A leg adapter with a flat-bottomed steel dome, 31 mm across, must stand on the carbon top arm of a running foot, and this part spreads its load on the arm. From the bolt axis, the arm is 49 mm wide with a round front end of 24.5 mm radius, and flat to 29 mm behind. A steel sleeve flush with its top is 16.4 mm across and bored 12.5 mm, 7 deep, with a 0.3 mm chamfer at the mouth. The dome's spigot, 12.4 mm across and 11.5 long with a 1.5 mm root radius, passes through this part into that bore. One 3 × 8 mm dowel, 10 mm ahead of the axis, must stand 3 mm up into the dome; another, 17 mm ahead, stands 3 mm up from the arm. The bolt pulls 17 kN, landings add up to 84 N m, and fitters need to sight the foot's direction; 1,000 a year, used in rain and sweat.

The spigot needs more than 11.5 − 7 = 4.5 mm of height here, so the seat is 5 mm thick and leaves 0.5 mm under the spigot. It is 48 mm across, nearly the arm's width, to spread landing moments over the laminate.

Aluminium 6061-T6 is light, and the pressure allows it. Even if all the pull passes through the sleeve's top ring, that is 17,000 / 76.5 = 222 MPa, under its yield of about 275, though the tightest bolt, at 22 kN, would bring 288. A landing adds to this on one side, which has to be tested. It is milled, then anodised against sweat.

The 12.5 mm bore pilots the spigot, and its mouth is chamfered 1.5 mm. That clears the spigot's 1.5 mm root radius, so the dome can sit flat. The front dowel hole is blind from below, 3.2 mm deep. The other goes right through and is reamed for a press fit, with the dowel flush underneath. A small concave lip spreads the rear edge toward the bend and stays inside the arm's outline. Three conical marks on the rim, at 0° and ±45°, serve for sighting.

The part in OpenSCAD (millimetres):

```openscad
// Seat.

$fn = 192;

BORE_D = 12.5;  // in the seat and the sleeve
SPIGOT_ROOT = 1.5;
SEAT_D = 48;
SEAT_T = 5;
SEAT_EDGE = 0.3;
LIP_R = 3;  // the seat's lip toward the bend
LIP_T = 0.4;
MARK_ANGLES = [-45, 0, 45];
MARK_DEPTH = 1.3;
MARK_R = 23.6;
DOWEL_D = 3;
DOWEL_L = 8;
DOWEL_X = 10;  // one clocks the pyramid on the seat, the other the seat on the top arm
ARM_DOWEL_X = 17;
DOWEL_UP = DOWEL_L - SEAT_T;  // the first is pressed in flush with the seat's underside; each stands this far into its upper hole
DOWEL_SLIP = 3.05;
DOWEL_ROOM = 0.2;

radius = SEAT_D / 2;
eps = 0.01;

module disc() {
    rotate_extrude()
        polygon([
            [BORE_D / 2, 0],
            [radius, 0],
            [radius, SEAT_T - SEAT_EDGE],
            [radius - SEAT_EDGE, SEAT_T],
            [BORE_D / 2 + SPIGOT_ROOT, SEAT_T],
            [BORE_D / 2, SEAT_T - SPIGOT_ROOT]
        ]);
}

module lip() {
    intersection() {
        rotate_extrude()
            polygon(concat(
                [[radius - 1, 0], [radius + LIP_R, 0]],
                [for (i = [0:24]) let (a = 270 - i * 90 / 24)
                    [radius + LIP_R + LIP_R * cos(a), LIP_T + LIP_R + LIP_R * sin(a)]],
                [[radius - 1, LIP_T + LIP_R]]
            ));
        // the lip stays within the blade's outline
        translate([-radius - LIP_R - 1, -radius, -1])
            cube([radius + LIP_R + 1, SEAT_D, SEAT_T + 2]);
    }
}

difference() {
    union() {
        disc();
        lip();
    }

    // reamed H7
    translate([DOWEL_X, 0, 0]) {
        translate([0, 0, -eps])
            cylinder(h = SEAT_T + 2 * eps, d = DOWEL_D);
        translate([0, 0, SEAT_T - SEAT_EDGE])
            cylinder(h = SEAT_EDGE + eps, r1 = DOWEL_D / 2, r2 = DOWEL_D / 2 + SEAT_EDGE + eps);
    }

    translate([ARM_DOWEL_X, 0, -eps])
        cylinder(h = DOWEL_UP + DOWEL_ROOM + eps, d = DOWEL_SLIP);

    // sighting marks for toe-out
    for (angle = MARK_ANGLES)
        rotate([0, 0, angle])
            translate([MARK_R, 0, SEAT_T - MARK_DEPTH])
                cylinder(h = MARK_DEPTH + eps, r1 = 0, r2 = MARK_DEPTH + eps);
}
```
